Behind a robot's safety laser, the scanning slot must be closed so that the beam never reaches the inside of the machine. Take the floor point midway between the drive wheels as datum, x rearward. The laser turns about x -262 on the centre line and sees 240 degrees, 120 to each side of straight ahead. The slot's floor plate has its top at z 181; its rear edge runs at x -138 out to 174 mm each side, then slants back to x -115 at 226 mm. The ceiling's underside is at z 229 and is fitted separately. Side covers stand 237 mm from the centre line; the slot runs on through them, and a strip inside each, 228.5 to 231 mm out, closes it from x -115.5 rearward. It is a dry indoor place with no load but handling, and 60 robots a year take one each.

The field of view decides the shape. Its last ray runs back at 60 degrees to the centre line and crosses x -143 at 206 mm to the side, so a straight screen out to 225 mm would cut into the scan. I keep the middle straight at x -141 for 352 mm and bend both ends back by 24 degrees, to x -119. The ray then passes about 10 mm in front of the tips and leaves through the side cover's slot at x -125, so the 11 mm between each tip and its cover lie behind it.

One strip of 2 mm 5052, laser-cut and bent twice, follows the floor plate's rear edge and is welded to it. It is 47 mm high, which leaves 1 mm under the ceiling, so that plate can be slid in afterwards without scraping. Both pieces are powder-coated together in a dark colour, to send little light back to the laser.

The model, in CadQuery:

```python
"""Baffle."""

import math

import cadquery as cq

SLOT_Z = (181, 229)  # laser slot
BAFFLE = ((-141, 176), (-116, 229))

T = 2  # sheet thickness, also the inner bend radius

bend_x, bend_y = BAFFLE[0]
end_x, end_y = BAFFLE[1][0] - 3, BAFFLE[1][1] - 4
angle = math.atan2(end_x - bend_x, end_y - bend_y)  # of the wings

# Corners on the +y side
front = [(end_x, end_y), (bend_x, bend_y)]
back = [
    (bend_x - T, bend_y + T * math.tan(angle / 2)),
    (end_x - T * math.cos(angle), end_y + T * math.sin(angle)),
]
half = front + back
mirrored = [(x, -y) for x, y in half]

result = (
    cq.Workplane("XY", origin=(0, 0, SLOT_Z[0]))
    .polyline(front + mirrored[1::-1] + mirrored[:1:-1] + back)
    .close()
    .extrude(SLOT_Z[1] - 1 - SLOT_Z[0])
    # outside of the bends
    .edges("|Z and <X")
    .fillet(2 * T)
    # inside of the bends
    .edges("|Z")
    .edges(
        cq.selectors.BoxSelector(
            (bend_x - 0.1, -bend_y - 0.1, SLOT_Z[0]),
            (bend_x + 0.1, bend_y + 0.1, SLOT_Z[1]),
        )
    )
    .fillet(T)
)
```
